This gear sits on the rear end of a robot's forearm and rolls it. The forearm ends in a flat face with a 90 mm journal round it; a taper roller bearing's inner ring sits on that journal from 4 mm in, and the gear must also push on this ring, through a shim of about 0.5 mm, to set the preload. The pinion has 36 teeth of module 2 and is 22 mm wide, 108 mm from the axis, its front edge level with the forearm's end; it can be moved about 0.3 mm toward the gear or away, to set the mesh. A 32 mm drive shaft passes through the middle. The gear carries 220 N m continuously and 620 N m at peak, in oil, and nothing may stand behind its rear face. Backlash is to be set at 0.02 mm, so it has to run true, and we can't grind teeth. 1,500 a year.

The centre distance gives 72 teeth. A ring this wide goes out of round in a quench, and without tooth grinding that could not be put right. So it is turned from 42CrMo4 already tempered to about 30 HRC, and the teeth are hobbed last, located from the ground recess.

That recess, 90.04 mm wide, drops over the forearm's journal and centres the gear. The collar round it is 3.5 mm high: with the 0.5 mm shim it just reaches the bearing ring, and the shim's thickness sets the preload.

Ten M8 on a 72 mm circle hold by friction: 277 kN × 0.15 × 36 mm = 1,500 N m against 620. Their heads are sunk 9 mm and end 1 mm below the rear face. At 220 N m the flanks bear about 710 MPa, of some 800 allowed for long life. At peak it is near 1,190, so peaks have to be short.

CAD program (CadQuery, mm):

```python
"""Roll gear. Its rear face is at z = 0 and +z points into the forearm, whose end is at z = 22."""

import math
import cadquery as cq

CLEARANCE = 9
COUNTERBORE = 14.5
LEAD_IN = 0.5
PLAY = 0.02
SHIM = 0.5  # nominal; chosen at assembly, to set a preload or a mesh

MODULE, BACKLASH = 2, 0.04  # each gear's teeth are so much thinner
ROLL_TEETH = 72


def half_tooth(module, teeth, radius, backlash):
    """Half the angle that a 20 degree involute tooth takes up at that radius."""
    pressure = math.radians(20)
    roll = math.acos(min(1, module * teeth / 2 * math.cos(pressure) / radius))
    return (math.pi / 2 - backlash / module) / teeth + math.tan(pressure) - pressure - math.tan(roll) + roll


def spur_teeth(teeth):
    """The outline of a spur gear, with a tooth on +x."""
    pitch_r = MODULE * teeth / 2
    root, tip = pitch_r - 1.25 * MODULE, pitch_r + MODULE + 0.2

    def at(r, k, side):
        a = 2 * math.pi * k / teeth + side * half_tooth(MODULE, teeth, r, BACKLASH)
        return (r * math.cos(a), r * math.sin(a))

    outline = cq.Workplane("XY", origin=(0, 0, -1)).moveTo(*at(root, 0, -1))
    for k in range(teeth):
        if k:
            outline = outline.lineTo(*at(root, k, -1))
        outline = (
            outline.threePointArc(at(pitch_r, k, -1), at(tip, k, -1))
            .lineTo(*at(tip, k, 1))
            .threePointArc(at(pitch_r, k, 1), at(root, k, 1))
        )
    return outline.close()


disc = (
    cq.Workplane("XY")
    .circle(ROLL_TEETH + MODULE)
    .circle(26)
    .extrude(22)
    .edges("%CIRCLE")
    .chamfer(LEAD_IN)
)
collar = (
    cq.Workplane("XY", origin=(0, 0, 22))
    .circle(53)
    .circle(45 + PLAY)
    .extrude(4 - SHIM)
    .faces(">Z")
    .edges()
    .chamfer(LEAD_IN)
)

gear = disc.union(collar).intersect(spur_teeth(ROLL_TEETH).extrude(30))

result = (
    gear.faces("<Z")
    .workplane(origin=(0, 0, 0))
    .polarArray(36, 0, 360, 10)
    .cboreHole(CLEARANCE, COUNTERBORE, 9)
)
```
